- Sits on a gear shaft in a robot's wrist, between the inner rings of two ball bearings. A lock nut clamps rings and spacer together against a shoulder.
- Shaft: 15 mm across.
- Bearings: sealed, 15 × 28 × 7 mm. Their facing sides are 8 mm apart, and a step in the housing keeps the outer rings at the same distance.
- The flat side of each inner ring reaches out to 19.2 mm.
- The housing's bore round the spacer is 24 mm and stands still.
- The shaft turns at up to 5,000 rpm, in both directions.
- The nut's whole clamping force passes through this part.
- Two in each robot, 600 a year.

The nut should pull up on solid metal and not on the balls, so the spacer is as long as the step between the outer rings: 8 mm. A general tolerance won't do for this length: a spacer 0.1 mm too short uses up the bearings' axial play, which is a few hundredths, and the nut then presses on the balls. So the spacer is made 8 mm +0.02/0, and the housing's designer is asked for a step of 8 mm 0/−0.02. The spacer is then never the shorter, and at most 0.04 mm the longer, which adds as much to the shaft's axial play. Its ends must be square to the bore, and turning from C45 bar gives that.

The bore is 15.1 mm, so it slides over the 15 mm shaft. An outside of 19 mm stays within the inner rings' 19.2 mm and does not rub on their seals. It also leaves 2.5 mm to the housing. At the chamfered ends, π/4 × (18.4² − 15.7²) = 72 mm² of metal carries the clamping force.

Edges have 0.3 mm chamfers, and tumbling takes off burrs that would tilt a bearing.

CAD program (build123d, mm):

```python
"""Bearing spacer. Stands between a bevel shaft's inner rings, so that the nut is drawn up on solid metal."""

from types import SimpleNamespace as Sizes
from build123d import *

def around(items):
    return zip(items[-1:] + items, items, items[1:] + items[:1])


LEAD_IN = 0.5  # chamfer unless another is given; this part's are 0.3
MITRE = Sizes(module=1.5, teeth=20, wide=6, spiral=35, backlash=0.08, bore=10, hub=25, back=28, screw=23)
BEVEL = Sizes(start=13, bearings=(30, 45), nut=(25, 5), end=87, keys=((MITRE.bore, 3, 14.5, 26.5), (14, 5, 69, 85)))  # keys to DIN 6885
BEVEL_BEARING = (15, 28, 7)
FEATURES = []  # what the piece is built from, in order


def note(kind, on, **sizes):
    FEATURES.append(Sizes(kind=kind, on=on, **sizes))


def spun(profile):
    """A solid of revolution about z from points (diameter, z)."""
    return Solid.revolve(Face(Wire.make_polygon([(d / 2, 0, z) for d, z in profile])), 360, Axis.Z)


def revolved(profile, on=Plane.XY, mode=Mode.ADD, at=((0, 0),)):
    shape = spun(profile)
    add([shape.moved(on.location * Pos(x, y)) for x, y in at], mode=mode)


def turned(profile, edge=LEAD_IN):
    """A turned piece: its profile runs up the outside and down the bore; square outside corners get a lead-in."""
    points = []
    for a, b, c in around(profile):
        u, v = Vector((b[0] - a[0]) / 2, b[1] - a[1]).normalized(), Vector((c[0] - b[0]) / 2, c[1] - b[1]).normalized()
        square = b[0] > 0 and u.cross(v).Z > 0.999
        points += [(b[0] - 2 * edge * u.X, b[1] - edge * u.Y), (b[0] + 2 * edge * v.X, b[1] + edge * v.Y)] if square else [b]
    revolved(points)
    note("turn", Plane.XY, profile=points)


(journal, _, wide), (first, second) = BEVEL_BEARING, BEVEL.bearings
with BuildPart() as spacer:  # its length is made +0.02/0, and the housing's step 0/-0.02, so that the nut never presses on the balls
    turned([(journal + 0.1, 0), (journal + 4, 0), (journal + 4, second - first - wide), (journal + 0.1, second - first - wide)], edge=0.3)

result = spacer.part
```
